"Manual" or "automatic" is chosen with a slide on the front of a motor-driven switch. Pushed up to automatic, it closes a microswitch in the motor's circuit. The datum is the centre of the finger grip at manual; heights are from the floor that it slides on.

- Travel: 23 mm, ended by the cover's slot, which is 11.6 wide and runs from -3.5 to 26.5.
- Cover: underside at 11 mm, with film 3 mm thick in all.
- Guide walls: 13.3 mm apart.
- Detent: a 5 mm ball and a spring of 4.5 outside, carried by the slide. Dimples in the floor lie at -22.3 and 1.3.
- Microswitch: free button tip 5.5 mm right of centre, at +20. It must be held at 6.5 over the last 5 mm of travel.
- Finger force around 5 N. Flame class V-0, beside mains parts.
- 1,000 a year.

The slide is a flat body under the cover with a grip that stands through the slot, moulded in one piece from V-0 PC-ABS.

The body is 13 mm wide and 33 long, so it doesn't tilt between the guide walls, and 10.8 mm tall, which leaves 0.2 mm of play under the cover. The grip is 11 x 7 and ends about 17 mm above the film. It meets the slot's ends, so no other stop is needed.

A 5.2 mm bore at -22 holds ball and spring. Each dimple lies 0.3 mm beyond the ball's end position, so the ball draws the grip firmly onto its stop.

The right flank works the switch. Its upper corner is cut back by 1.4 mm over 3.5 mm, which slips under the free button and lifts it by 1 mm. The straight flank behind arrives after 18 mm and holds it for the last 5.

Body and grip are cored from the sliding side, which keeps most walls near 2 mm. The grip's tip is 4 mm thick and the sides of the ball's bore 3.9, so both may show sink marks; a grip core 2 mm longer brings the tip to 2.

The part in CadQuery (millimetres):

```python
"""Selector. Down is manual; pushed up to automatic, its right flank closes the motor's microswitch."""

import cadquery as cq

DRAFT = 0.5
WALL = 2.5
RIB = 2
SHEET = 1.5
STUD_H = 13
PLATE_T = 2.5
PLATE_W = SHEET + STUD_H + PLATE_T
BASE_T = 3
BACK_W = PLATE_W + BASE_T
CELL_D = 78
CAP_H = 12
DECK = CELL_D + CAP_H
FACE_W = BACK_W + 2 * DECK
SELECTOR_TAB = (11, 7)
SELECTOR_TAB_L = 20
SELECTOR_BODY, SELECTOR_W = (13, -27.5, 5.5), 186.5  # width, lower and upper end; the floor that it slides on
SELECTOR_TALL = FACE_W - WALL - SELECTOR_W
BALL_D = 5
BALL_Y = -22
SELECTOR_RAMP = (1.4, 3.5)


def level(z):
    return cq.Workplane("XY", origin=(0, 0, z))


def panel(size, beyond, r):
    """A rounded rectangle that reaches so far beyond a size all round."""
    return cq.Sketch().rect(size[0] + 2 * beyond, size[1] + 2 * beyond).vertices().fillet(r)


def selector_hollows():
    """They core body and tab; the bore takes the detent's ball and spring."""
    (wide, low, high), roof, bore = SELECTOR_BODY, SELECTOR_TALL - RIB, BALL_D + 0.2
    y0, y1 = BALL_Y + bore / 2 + RIB, high - SELECTOR_RAMP[1] + 0.5
    pocket = level(0.2).center(0, (y0 + y1) / 2).rect(wide - 2 * RIB, y1 - y0).extrude(roof - 0.2, taper=DRAFT)
    detent = level(0.2).center(0, BALL_Y).circle(bore / 2).extrude(roof - 0.2, taper=DRAFT)
    core = level(roof).placeSketch(panel(SELECTOR_TAB, -RIB, 1)).extrude(SELECTOR_TAB_L - RIB, taper=1.5)
    return pocket.union(detent).union(core)


(wide, low, high), tall, (deep, long) = SELECTOR_BODY, SELECTOR_TALL, SELECTOR_RAMP
body = (
    level(0.2)
    .polyline([(-wide / 2, low), (wide / 2, low), (wide / 2, high - long), (wide / 2 - deep, high), (-wide / 2, high)])
    .close()
    .extrude(tall - 0.2, taper=DRAFT)
)
tab = level(tall).placeSketch(panel(SELECTOR_TAB, 0, 1.5)).extrude(SELECTOR_TAB_L, taper=2)

result = body.union(tab).cut(selector_hollows())
```
